Two rails with suction cups hang from this plate at the end of a robot arm. Above it is a round body, 150 mm outside and 126 mm inside, with eight M6 threads on a 138 mm circle; within the body, six M8 screws on a 100 mm circle should stay within reach of a key from below. From the same centre, the rails lie flat against the underside at ±82 mm; each is 24 mm wide and has two M6 threads 190 mm apart. In a hard stop the sheet pulls sideways with 1.3 kN, 144 mm below the plate. The plate works among oiled sheets, its mass comes off the payload, and 2,000 a year are needed.

Every interface lies in one plane, so a laser-cut plate does the job: 6061-T6, 190 × 216 × 10 mm, about 0.8 kg. The outline stops 13 mm beyond the rails' screws.

A 120 mm hole in the middle saves weight. It also clears the M8 heads, which reach out to 113 mm, so the gripper comes off the arm in one piece.

The eight M6 heads sit on the underside, between the rails. Their circle is turned 22.5° from the rails' direction. The nearest heads then end 68.7 mm from the middle, just short of the rails' inner edges at 70 mm; on the axis they would foul them.

The cups give, so the sideways pull tips each rail on its own foot, with up to 1.3 kN / 2 × 144 mm = 94 N m. The rail's edges are rounded by 2 mm, so it bears 10 mm from its screws and asks 94 N m / 10 mm / 2 = 4.7 kN of each; a tightened M6 clamps with about 9 kN. Beside the rail the plate is 216 mm wide and bends to about 26 MPa, where 6061-T6 yields at 240 MPa. The rest is reserve for knocks. The plate is tumbled and anodised.

The part in build123d (millimetres):

```python
"""Gripper plate. Z points down, from the arm to the rails: the body sits on the face at Z 325, and the underside is at Z 335. X runs across the rails, Y along them."""

import math
from typing import NamedTuple
from build123d import *

UP = Plane.XY
ALONG = Plane.ZX
CENTRE = [(0, 0)]
METRIC = {3: (0.5, 5.5, 2.5, 3.4, 6.5), 4: (0.7, 7, 3, 4.5, 8), 5: (0.8, 8.5, 4, 5.5, 10), 6: (1, 10, 5, 6.6, 11), 8: (1.25, 13, 6, 9, 15),
          10: (1.5, 16, 8, 11, 18), 12: (1.75, 18, 10, 13.5, 20), 16: (2, 24, 14, 17.5, 26), 20: (2.5, 30, 17, 24, 48)}


class Cut(NamedTuple):
    """A machined feature from station top to station bottom.
    plane: all beyond bottom; face, slot: a cutter's track; mill: a round pocket or land; spot: a land cut in one plunge; back: the far side of a flange, outside d;
    fit: an H7 seat with its lead-in; pinslot: a dowel's slot, finished on both flanks; bore: a deep bore; lead: the lead-in at its other end; groove: for an O-ring, d its middle; drill, ream, tap: holes."""
    kind: str
    frame: Plane
    points: list
    d: float
    top: float
    bottom: float
    cored: float = 0
    pitch: float = 0


class Bolts(NamedTuple):
    """A set of socket screws: heads on station seat, threads from station face, counterbores from station top; washer: diameter and thickness of a captive one."""
    frame: Plane
    points: list
    d: int
    length: float
    seat: float
    face: float
    top: float = None
    washer: tuple = None

    @property
    def way(self):
        return 1 if self.seat > self.face else -1

    @property
    def own(self):
        """The same set, for a piece that is drawn about the set's axis."""
        return self._replace(frame=UP)

    def clear(self):
        hole = Cut("drill", self.frame, self.points, METRIC[self.d][3], self.seat, self.face - self.way)
        return [hole] if self.top is None else [Cut("mill", self.frame, self.points, self.washer[0] + 2 if self.washer else METRIC[self.d][4], self.top, self.seat), hole]

    def tapped(self, through=None):
        """The threads, two pitches past the screws' tips or past a wall of that thickness."""
        pitch, end = METRIC[self.d][0], self.face - self.way * through if through else self.seat - self.way * self.length
        return [Cut("tap", self.frame, self.points, self.d, self.face, end - self.way * math.ceil(2 * pitch), pitch=pitch)]

    def places(self, link):
        return [link * self.frame.location * station(self.seat, self.way, p) for p in self.points]


class Round(NamedTuple):
    """A turned form: from station start, each (diameter, end station) outside and inside; an inside diameter of 0 is solid."""
    start: float
    outside: list
    inside: list = ()
    edge: float = 0.5


def polar(radius, angle, about=(0, 0)):
    return about[0] + radius * math.cos(math.radians(angle)), about[1] + radius * math.sin(math.radians(angle))


def circle(d, count, first=0, about=(0, 0)):
    return [polar(d / 2, first + k * 360 / count, about) for k in range(count)]


def corners(wide, long, about=(0, 0)):
    return [(about[0] + a * wide / 2, about[1] + b * long / 2) for a, b in ((1, 1), (-1, 1), (-1, -1), (1, -1))]


def station(z, way=1, at=(0, 0), turn=0):
    """A place on an axis, looking along it or against it."""
    return Pos(*at, z) * Rot(0, 0, turn) * Rot(0 if way > 0 else 180, 0, 0)


def through(frame, at):
    """The parallel axis through a point of the frame."""
    return Plane(frame.from_local_coords(at), frame.x_dir, frame.z_dir)


LEAD_IN = 0.8
FACE_GROOVE = (2.7, 1.55)  # wide and deep: squeezes a 2 mm cord by 22%
GRIPPER_FACE, GRIPPER_PLATE, GRIPPER_T = 325, (190, 216), 10
GRIPPER_BOLTS = Bolts(ALONG, circle(138, 8, 22.5), 6, 25, GRIPPER_FACE + GRIPPER_T, GRIPPER_FACE)
RAIL_AT = (-82, 82)
RAIL_TOP = GRIPPER_FACE + GRIPPER_T
RAIL_BOLTS = Bolts(ALONG, corners(2 * RAIL_AT[1], 190), 6, 20, GRIPPER_FACE, RAIL_TOP)
GRIPPER_PLATE_CUTS = [*GRIPPER_BOLTS.own.clear(), *RAIL_BOLTS.own.clear(), Cut("drill", UP, CENTRE, 120, GRIPPER_FACE, RAIL_TOP)]


def figure(points):
    """A closed outline through (u, v) or (u, v, corner radius)."""
    with BuildSketch() as outline:
        with BuildLine():
            Polyline(*[p[:2] for p in points], close=True)
        make_face()
        for r, z, radius in (p for p in points if len(p) == 3):
            fillet(outline.vertices().sort_by_distance((r, z))[0], radius)
    return outline.sketch


def spin(points, frame=UP, mode=Mode.ADD):
    """Revolves an outline of (radius, station) about the frame's axis."""
    revolve(Plane(frame.origin, frame.x_dir, -frame.y_dir) * figure(points), Axis(frame.origin, frame.z_dir), mode=mode)


def prism(sketch, frame, start, end, draft=0, mode=Mode.ADD):
    """Extrudes a sketch between two stations, narrowing by the draft."""
    extrude(frame.offset(start) * sketch, abs(end - start), dir=frame.z_dir * (end - start), taper=draft, mode=mode)


def oblong(wide, long, radius=0, at=CENTRE):
    with BuildSketch() as outline:
        with Locations(*at):
            RectangleRounded(wide, long, radius) if radius else Rectangle(wide, long)
    return outline.sketch


def track(points, d):
    """What a cutter sweeps from point to point."""
    with BuildSketch() as outline:
        for a, b in zip(points, points[1:]):
            with Locations(((a[0] + b[0]) / 2, (a[1] + b[1]) / 2)):
                SlotCenterToCenter(math.dist(a, b), d, rotation=math.degrees(math.atan2(b[1] - a[1], b[0] - a[0])))
    return outline.sketch


def cutter(cut):
    """The room that one hole, pocket or seat takes, about its own axis."""
    r, way = cut.d / 2, 1 if cut.top > cut.bottom else -1
    mouth = cut.top + way * 0.5
    side = [(r, mouth), (r, cut.bottom)]
    if cut.kind in ("fit", "lead"):
        side = [(r + LEAD_IN + 0.5, mouth), (r, cut.top - way * LEAD_IN), (r, cut.bottom)]
    if cut.kind == "tap":
        side += [(r - cut.pitch / 2, cut.bottom), (r - cut.pitch / 2, cut.bottom - way * 2 * cut.pitch)]
    if cut.kind == "ream":
        side += [(r - 0.04, cut.bottom - way)]
    with BuildPart() as room:
        spin([(0, mouth), *side, (0, side[-1][1])])
    return room.part


def machine(cuts):
    for cut in cuts:
        beyond = cut.top + math.copysign(0.5, cut.top - cut.bottom)
        if cut.kind == "plane":
            prism(oblong(cut.d, cut.d, at=cut.points), cut.frame, cut.bottom, beyond, mode=Mode.SUBTRACT)
        elif cut.kind == "back":
            turn(Round(cut.top, [(cut.d + 50, cut.bottom)], [(cut.d, cut.bottom)], 0), cut.frame, Mode.SUBTRACT)
        elif cut.kind == "groove":
            turn(Round(beyond, [(cut.d + FACE_GROOVE[0], cut.bottom)], [(cut.d - FACE_GROOVE[0], cut.bottom)], 0), through(cut.frame, *cut.points), Mode.SUBTRACT)
        elif cut.kind in ("face", "slot", "pinslot"):
            prism(track(cut.points, cut.d), cut.frame, cut.bottom, beyond, mode=Mode.SUBTRACT)
        else:
            room = cutter(cut)
            with Locations(*[cut.frame.location * Pos(*p) for p in cut.points]):
                add(room, mode=Mode.SUBTRACT)


def profile(form):
    """The (radius, station) outline of a turned form, anticlockwise, with its outside corners chamfered."""
    sides = []
    for steps in (form.outside, form.inside or [(0, form.outside[-1][1])]):
        starts = [form.start, *(end for _, end in steps)]
        sides.append([(d / 2, z) for (d, end), start in zip(steps, starts) for z in (start, end)])
    sharp, points = sides[0] + sides[1][::-1], []
    for k, b in enumerate(sharp):
        a, c = sharp[k - 1], sharp[(k + 1) % len(sharp)]
        size = min(form.edge, math.dist(a, b) / 2.5, math.dist(b, c) / 2.5)
        if b[0] > 0 and size >= 0.3 and (b[0] - a[0]) * (c[1] - b[1]) > (b[1] - a[1]) * (c[0] - b[0]):
            points += [tuple(v + (w - v) * size / math.dist(b, end) for v, w in zip(b, end)) for end in (a, c)]
        else:
            points.append(b)
    return points


def turn(form, frame=UP, mode=Mode.ADD):
    spin(profile(form), frame, mode)


with BuildPart() as plate:
    prism(oblong(*GRIPPER_PLATE, 12), UP, GRIPPER_FACE, RAIL_TOP)
    machine(GRIPPER_PLATE_CUTS)

result = plate.part
```
